A cat litter box weighs its visitors on four load cells, and each cell needs a foot: 200,000 a year. Above the floor, the cell's button ends at 9.5 mm; it is 9 mm across and tapped M3, 6 mm deep. The cell's frame, 34 mm square and 44 mm across its rounded corners, sits in the foot's recess with its underside at 13 mm, and the heads of its two screws reach down to 10.6 mm. A bought rubber pad, 36 mm across and 2 mm thick, goes underneath. The foot works in a round recess, 52 mm across, whose roof is 17 mm above the floor and fixed to the box. It carries 120 N when the load sits on two opposite feet. If somebody leans on the box, the cell must be relieved before it has sunk 1 mm. Floors may be wet.

The cell should feel all of the normal load and none of the abuse. So the foot is a shallow cup that hangs on the button by one M3 screw, and its rim ends 16.2 mm above the floor, about 0.8 mm under the recess's roof. When the cell has sunk that far, the rim touches and carries the rest.

At 50 mm across it has 1 mm of air all round, so it doesn't rub and falsify the reading. The central boss meets the button's full face; at 120 N that is about 2 MPa, which ABS takes easily. The screw's head sits in a counterbore, clear of the floor and covered by the pad.

I mould it in ABS with a 2.5 mm sole, a 1.8 mm rim and four radial ribs that tie boss to rim. It draws straight from the mould without slides, and the gate's mark hides under the pad.

The part in CadQuery (millimetres):

```python
"""Foot. Hangs on the load cell's button; its rim is the cell's overload stop."""

from math import radians, tan
import cadquery as cq

FOOT_R = 25
CELL_Z = 13
CUP_TOP = 17


def rib(at, long, thick, length, draft=0.6):
    """A flat rib with its crest, long x thick, at at; it thickens downward toward its root."""
    grow = 2 * length * tan(radians(draft))
    return (
        cq.Workplane("XY", origin=at)
        .rect(long, thick)
        .workplane(offset=-length)
        .rect(long + grow, thick + grow)
        .loft(ruled=True)
    )


button, rim, sole = CELL_Z - 3.5, CUP_TOP - 0.8, 4.5
foot = (
    cq.Workplane("XZ")
    .polyline([
        (3.7, 2), (FOOT_R - 1.5, 2), (FOOT_R - 0.3, 3.2), (FOOT_R, rim),
        (FOOT_R - 1.8, rim), (FOOT_R - 2.1, sole), (5.9, sole), (5.7, button),
        (1.7, button), (1.7, button - 2.5), (3.5, button - 2.5),
    ])
    .close()
    .revolve(360, (0, 0, 0), (0, 1, 0))
)
foot = foot.edges(
    cq.selectors.BoxSelector(
        (-FOOT_R, -FOOT_R, sole - 0.1), (FOOT_R, FOOT_R, sole + 0.1), boundingbox=True
    )
).fillet((sole - 2) / 2)

for a in range(0, 360, 90):
    foot = foot.union(rib((14.3, 0, 8.5), 18.4, 1.5, 4.5).rotate((0, 0, 0), (0, 0, 1), a))

result = foot
```
